- Houses the sensor that reports a cylinder's piston position. Datum: its front end, on its round axis.
- It slides lengthwise into a 4.3 mm round groove with a 3 mm mouth, and is clamped there by a screw that bears on the groove's floor.
- A metal barrel, 2.8 x 3 mm, tapped M2 across, must be held with its thread at x = 2.1. The screw pulls on it with 125 to 250 N, lastingly.
- Circuit board: 14.6 x 2.4 x 0.8 mm, from x = 3.6, to be held level. Its lamp at x = 8.5 must be seen from outside, through a lens 3.4 x 1.6 x 1 mm.
- A 2.6 mm lead leaves at the rear. Resin is poured in from there, round board and lead.
- Oil mist and grit; 50,000 a year.

Rails, window and a captive barrel in a 4 mm body mean injection moulding, in PA6, which is tough in thin walls and stands oil. The barrel lies in the mould and is moulded in.

The body is 4 mm round and 22 mm long. A 2.8 mm rib fills the groove's mouth and keeps the case upright. The screw passes the nylon in a 2.1 mm hole, so only metal carries thread.

A slide forms the pocket, 2.7 mm wide at its floor and drafted by 0.5 degrees. Four rails hold the board's edges in a 0.9 mm slot. The window tapers by 5 degrees, so the lens wedges in flush. A 1 mm notch in the rib's rear end takes the resin needle past the lead.

The barrel bears on about 4.9 mm² of nylon above it: 125 N is 25 MPa and 250 N is 51 MPa. That is high for a lasting load, so its creep must be tested.

CAD program (FreeCAD, mm):

```python
"""Switch case."""

import math
import FreeCAD as App
import Part
from FreeCAD import Vector

SWITCH_L, SWITCH_D, SWITCH_RIB_W, SWITCH_TOP, SWITCH_EDGE_R = 22, 4, 2.8, 2.4, 0.2
SET_SCREW_X = 2.1
SET_SCREW_MOUTH_D = 2.2
SET_SCREW_HOLE_D = 2.1  # the screw passes the nylon free, and pulls on the insert alone
INSERT_D, INSERT_L, INSERT_EDGE = 2.8, 3, 0.1  # a brass barrel, tapped across and moulded into the nose
WINDOW_X, WINDOW_L, WINDOW_W, WINDOW_R = 8.5, 3.4, 1.6, 0.4
LENS_T, LENS_TAPER = 1, 5  # it wedges flush in the window, and shuts it for potting
NOTCH_L, NOTCH_W = 1.8, 1  # in the rib's rear end, for the potting needle
CHANNEL_L, CHANNEL_TOP = 5, 1.85  # leads the resin from the notch past the lead
POCKET_X, POCKET_D, POCKET_DRAFT = 3.6, 2.7, 0.5
RAIL_L, RAIL_LEAD_L, RAIL_GAP, BOARD_PLAY = 10, 2.5, 1.8, 0.1  # four rails in the pocket guide and clock the board
BOARD_T = 0.8
ALONG_X = Vector(1, 0, 0)


def prism(points, direction):
    """A closed polygon, extruded."""
    return Part.Face(Part.makePolygon(points + points[:1])).extrude(direction)


def rounded_rectangle(length, width, radius, z):
    """A wire around the Z axis, at height z."""
    x, y = length / 2 - radius, width / 2 - radius
    corners = [(x, y, 0), (-x, y, 90), (-x, -y, 180), (x, -y, 270)]
    arcs = []
    for cx, cy, start in corners:
        angles = [math.radians(start + a) for a in (0, 45, 90)]
        arcs.append([Vector(cx + radius * math.cos(a), cy + radius * math.sin(a), z) for a in angles])
    edges = []
    for i, arc in enumerate(arcs):
        edges.append(Part.Arc(*arc).toShape())
        edges.append(Part.LineSegment(arc[2], arcs[(i + 1) % 4][0]).toShape())
    return Part.Wire(edges)


def board_rails():
    """Four rails, drafted toward the pocket's mouth, that leave a slot with a lead-in for each edge of the board."""
    slope, end = math.tan(math.radians(POCKET_DRAFT)), POCKET_X + RAIL_L + RAIL_LEAD_L
    slot, gap, outside = (BOARD_T + BOARD_PLAY) / 2, RAIL_GAP / 2, SWITCH_D / 2
    profile = [(POCKET_X, slot), (POCKET_X + RAIL_L, slot + slope * RAIL_L), (end, outside), (POCKET_X, outside)]
    rails = prism([Vector(x, -outside, z) for x, z in profile], Vector(0, 2 * outside, 0))
    wide = gap + slope * (end - POCKET_X)
    profile = [(POCKET_X, -gap), (end, -wide), (end, wide), (POCKET_X, gap)]
    rails = rails.cut(prism([Vector(x, y, 0) for x, y in profile], Vector(0, 0, outside)))
    return rails.fuse(rails.mirror(Vector(0, 0, 0), Vector(0, 0, 1)))


def switch_pocket(length=SWITCH_L - POCKET_X):
    """The room for board and lead, with the notch and channel through which it is potted, mouth up."""
    notch, end = SWITCH_L - NOTCH_L, POCKET_X + length
    pocket = Part.makeCone(POCKET_D / 2, POCKET_D / 2 + length * math.tan(math.radians(POCKET_DRAFT)), length,
                           Vector(POCKET_X, 0, 0), ALONG_X)
    pocket = pocket.cut(board_rails())
    profile = [(notch - CHANNEL_L, 0), (end, 0), (end, SWITCH_TOP), (notch, SWITCH_TOP), (notch, CHANNEL_TOP),
               (notch - CHANNEL_L, POCKET_D / 2)]
    channel = prism([Vector(x, -NOTCH_W / 2, z) for x, z in profile], Vector(0, NOTCH_W, 0))
    return pocket.fuse(channel).removeSplitter()


def make_switch_lens(depth=LENS_T):
    """Its origin is the middle of its top face."""
    inset = depth * math.tan(math.radians(LENS_TAPER))
    top = rounded_rectangle(WINDOW_L, WINDOW_W, WINDOW_R, 0)
    bottom = rounded_rectangle(WINDOW_L - 2 * inset, WINDOW_W - 2 * inset, WINDOW_R - inset, -depth)
    return Part.makeLoft([bottom, top], True, True)


def switch_room():
    """The pocket, and the lens's seat above it."""
    seat = make_switch_lens(SWITCH_TOP).translated(Vector(WINDOW_X, 0, SWITCH_TOP))
    return switch_pocket().fuse(seat).removeSplitter()


def insert_barrel():
    """The insert before it is drilled; its origin is its middle."""
    barrel = Part.makeCylinder(INSERT_D / 2, INSERT_L, Vector(-INSERT_L / 2, 0, 0), ALONG_X)
    return barrel.makeChamfer(INSERT_EDGE, [e for e in barrel.Edges if isinstance(e.Curve, Part.Circle)])


rib = Part.makeBox(SWITCH_L, SWITCH_RIB_W, SWITCH_TOP, Vector(0, -SWITCH_RIB_W / 2, 0))
rib = rib.makeFillet(SWITCH_EDGE_R, [e for e in rib.Edges
                                     if e.CenterOfMass.z > SWITCH_TOP - 0.01 and e.Length > SWITCH_L - 0.01])
case = Part.makeCylinder(SWITCH_D / 2, SWITCH_L, Vector(0, 0, 0), ALONG_X).fuse(rib).removeSplitter()
case = case.cut(switch_room())
# The insert, whose rear end is the pocket's floor, and the screw's way to it
case = case.cut(insert_barrel().translated(Vector(SET_SCREW_X, 0, 0)))
mouth, down = Vector(SET_SCREW_X, 0, SWITCH_TOP), Vector(0, 0, -1)
screw_hole = Part.makeCylinder(SET_SCREW_HOLE_D / 2, SWITCH_TOP + SWITCH_D, mouth, down)
countersink = Part.makeCone(SET_SCREW_MOUTH_D / 2, 0, SET_SCREW_MOUTH_D / 2, mouth, down)
case = case.cut(screw_hole.fuse(countersink))

result = case.removeSplitter()
Part.show(result)
```
